A mower's track needs wheels that run on the inside of its rubber belt, 400 a year, in wet grit at up to 340 rpm and with 3.2 kN on one wheel at worst. Measured from the wheel's middle plane, two rows of belt lugs, 24 mm high, pass from 13 to 31 mm on each side; the frame plates stand at 65 mm, and the axis is 78 mm from the belt's inner face. The fixed axle is 31 mm thick between shoulders at ±39 mm, and outside each shoulder sits a 25 × 52 × 15 bearing in a tolerance ring of 54 mm outside diameter; when the belt is slackened, a disc 15 mm thick and 207.2 mm across moves in the middle plane until its axis is 128.6 mm from the wheel's.

The wheel has to straddle the lugs and let the disc come in between. I turn it from aluminium 6082 bar: it doesn't rust, and 400 a year don't justify a mould for so thick a piece.

Two treads, 156 mm across and 20 mm wide, start 34 mm from the middle, which leaves 3 mm beside the lugs. They stand almost directly over the bearings, so the waist between them carries little.

The waist is 46 mm across. The disc's radius of 103.6 plus 23 makes 126.6 mm, so 2 mm stay free. Its 34 mm bore clears the axle by 1.5 mm all round and leaves a 6 mm wall.

Each end has a 54 mm seat, 15 mm deep. They rule out polyamide, which swells when wet and grows when warm, further than the springy tolerance rings can follow. Moist air alone makes PA6 grow by about 0.6%, which would open the seat by 0.32 mm, and 30 K of warmth would open it by 0.13 mm more than the steel bearing grows; the rings' waves take up only 0.1 to 0.2 mm. So the bearings would come loose, with 0.25 mm of play or more. Aluminium doesn't swell when wet, and in that warmth its seat gains only 0.02 mm on the bearing. The price is weight: a wheel weighs 2.0 kg, and in PA6 it would weigh 0.8 kg.

CAD program (CadQuery, mm):

```python
"""Roller, turned from aluminium 6082. A twin wheel that straddles the belt's guide lugs"""

import cadquery as cq

ROLLER_R = 78
WHEEL_HALF = 54
ROLLER_GAP = 34
WHEEL_BORE = 44
WAIST_D, WAIST_BORE = 46, 34  # the disc comes in over the waist when the belt is slackened
B6205 = (25, 52, 15, 33.6)
SEAT_GRIP = 0.012
TOLERANCE_RING = (52, 54, 14)


def half_section(points):
    """The face (r, z) that a round piece is revolved from."""
    return cq.Workplane("XZ").polyline(points).close()


def wheel_bore(d, *waist):
    """Half the section of a wheel's bore, from +Z down, with a seat for a 6205 bearing at each end."""
    seat, floor = (d - SEAT_GRIP) / 2, WHEEL_HALF - B6205[2]
    upper = [(seat + 0.8, WHEEL_HALF), (seat, WHEEL_HALF - 0.8), (seat, floor), (WHEEL_BORE / 2, floor), *waist]
    return upper + [(r, -z) for r, z in reversed(upper)]


lower = [(ROLLER_R - 2, -WHEEL_HALF), (ROLLER_R, 2 - WHEEL_HALF), (ROLLER_R, -ROLLER_GAP), (WAIST_D / 2, -ROLLER_GAP)]
bore = wheel_bore(TOLERANCE_RING[1], (WAIST_BORE / 2, ROLLER_GAP))
roller = half_section(bore + lower + [(r, -z) for r, z in reversed(lower)]).revolve(360, (0, 0), (0, 1))

result = roller
```
